A rod tells a switch whether a plug is home: it can only move down if a slider lets it. 3,000 a year.

Heights are from the box floor's underside.
- Top: driven by an 8 mm pin on a 20 mm radius, going from height 267 to 247 and swaying 2.7 mm sideways on the way. Between the pin's head and the cam there are 3.7 mm.
- Guides: a fork 8.2 mm wide at height 197.5 to 200, and an 8.6 mm hole in the floor.
- Bottom: the slider is a 2 mm plate with its top at -55. With the switch off the rod must clear it. With the switch on it must stand at least 10 mm through the slider's 8.4 mm window, which may sit slightly off centre.
- With no plug, a forced handle presses the rod on the slider with up to 1.5 kN.
- Damp air.

Plain 8 mm S235 bar is enough. The fork leaves it free to bow along the pin's axis, but even with no help from the guides, over the 320 mm from pin to slider, it would buckle only at about 3.9 kN, the thinner top included, against 1.5 kN.

The top must fit a 3.7 mm gap, so it is flattened to 3.2 mm. The bar spreads to 15.7 mm and keeps its full 50 mm² of section, which milling it flat would not. A cross slot, 12 x 8.6 mm, lets the pin sway while giving only 0.6 mm of play up and down.

The flat and its taper end just above the fork at the bottom of the stroke, so only round bar runs in the guides.

At 329 mm long, the tip stands 1.5 mm above the slider when off, so a missing plug stops the handle early. When on, it reaches 16.5 mm below the plate. A 1.5 mm chamfer finds a window that is slightly off centre. Zinc plating protects it.

The model, in CadQuery:

```python
"""Interlock rod."""

from math import cos, radians, sin
import cadquery as cq

AXIS_Z = 257
ROTOR_TURN = 60
ROD_D = 8
PIN_D = 8
ROD_CRANK, ROD_END, ROD_FLAT, ROD_EYE, ROD_CHAMFER = 20, -53.5, 45.5, 8.5, 1.5
ROD_OFF = 180 - ROTOR_TURN / 2


def polar(r, angle):
    return cq.Vector(r * cos(radians(angle)), r * sin(radians(angle)))


ROD_AT = polar(ROD_CRANK, ROD_OFF)
ROD_SLOT = (PIN_D + 1.3 + ROD_CRANK + ROD_AT.x, PIN_D + 0.6)
ROD_L = AXIS_Z + ROD_AT.y + ROD_EYE - ROD_END

flat = (0.4 * ROD_D, 1.96 * ROD_D)

# z = 0 is its top
blade = cq.Workplane("XY").workplane(offset=-ROD_FLAT).rect(*flat).extrude(ROD_FLAT)
neck = (
    cq.Workplane("XY")
    .workplane(offset=-ROD_FLAT)
    .rect(*flat)
    .workplane(offset=-1.2 * ROD_D)
    .circle(ROD_D / 2)
    .loft()
)
shank = (
    cq.Workplane("XY")
    .workplane(offset=-ROD_L)
    .circle(ROD_D / 2)
    .extrude(ROD_L - ROD_FLAT - 1.2 * ROD_D)
    .faces("<Z")
    .edges()
    .chamfer(ROD_CHAMFER)
)
slot = (
    cq.Workplane("YZ")
    .center(0, -ROD_EYE)
    .slot2D(*ROD_SLOT)
    .extrude(ROD_D, both=True)
)

result = blade.union(neck).union(shank).cut(slot)
```
